Two gear reducers in a lifting robot have hollow output shafts. A solid shaft with a collar or a bearing at its far end is pushed through each and must be drawn tight from the other end. This part does that.

Requirements:
- The hollow shaft has a 25 mm bore with an 8 mm keyway, and is 40 mm across at its end face.
- The solid shaft ends 0.5 mm inside that face, with an M6 thread on its axis.
- The gears are straight-toothed and give no steady axial force. The joint must keep the full preload of an M6 screw, about 9 kN, through shaking.
- Nothing may stand above the part's outer face.
- Yearly need: 1,200.

The 0.5 mm gap means that the part bears on the hollow shaft and pulls the solid one toward it. A flat disc with one central screw is enough, provided that the screw is locked. Its grip is only 5.5 mm, the disc and the gap, so it stretches very little and shaking could work it loose. It goes in with medium thread lock.

It is turned from C45, 32 mm across. With its edges broken by 0.5 mm it overlaps the 25 mm bore out to 31 mm. Less the keyway, that leaves about 240 mm², so a 9 kN preload presses with 38 MPa.

A countersunk screw keeps the outer face clear. Its seat is 13.4 mm wide and runs 3.4 mm deep before it meets the 6.6 mm hole. At 5 mm thick, 1.6 mm of full hole remains below the cone, so the seat doesn't end in a sharp edge.

The model, in build123d:

```python
"""End cap."""

from build123d import *

CAP_D = 32
CAP_T = 5
CLEAR = {3: 3.4, 4: 4.5, 5: 5.5, 6: 6.6, 8: 9, 10: 11}  # ISO 273
LOW = (Align.CENTER, Align.CENTER, Align.MIN)
CUT = Mode.SUBTRACT


def rounds(d, z0, z1, at=((0, 0),), mode=Mode.ADD, on=Location()):
    """Cylinders along z."""
    with Locations(*[on * Pos(x, y, min(z0, z1)) for x, y in at]):
        Cylinder(d / 2, abs(z1 - z0), align=LOW, mode=mode)


def holes(d, z0, z1, at=((0, 0),), on=Location()):
    rounds(d, z0, z1, at, CUT, on)


def turned(section):
    """A solid of revolution about z through (diameter, z)."""
    with BuildPart() as part:
        with BuildSketch(Plane.XZ):
            with BuildLine():
                Polyline([(d / 2, z) for d, z in section], close=True)
            make_face()
        revolve(axis=Axis.Z)
    return part.part


def put(shape, places, mode=Mode.ADD):
    with Locations(*places):
        add(shape, mode=mode)


def countersunk(d, places):
    """Seats for ISO 10642 heads."""
    put(turned([(0, 1), (2.24 * d + 2, 1), (0, -1.12 * d)]), places, CUT)


def lathe_piece(outside, inside=None):
    return turned(outside + (inside[::-1] if inside else [(0, outside[-1][1]), (0, outside[0][1])]))


def tube(d, length, edge=0.5, z=0):
    """One wall of a turned ring, with both edges broken; a negative edge is a bore's."""
    return [(d - 2 * edge, z), (d, z + abs(edge)), (d, z + length - abs(edge)), (d - 2 * edge, z + length)]


thickness = CAP_T
d = 6

with BuildPart() as cap:
    add(lathe_piece(tube(CAP_D, thickness)))
    holes(CLEAR[d], 0, thickness)
    countersunk(d, [Pos(0, 0, thickness)])

result = cap.part
```
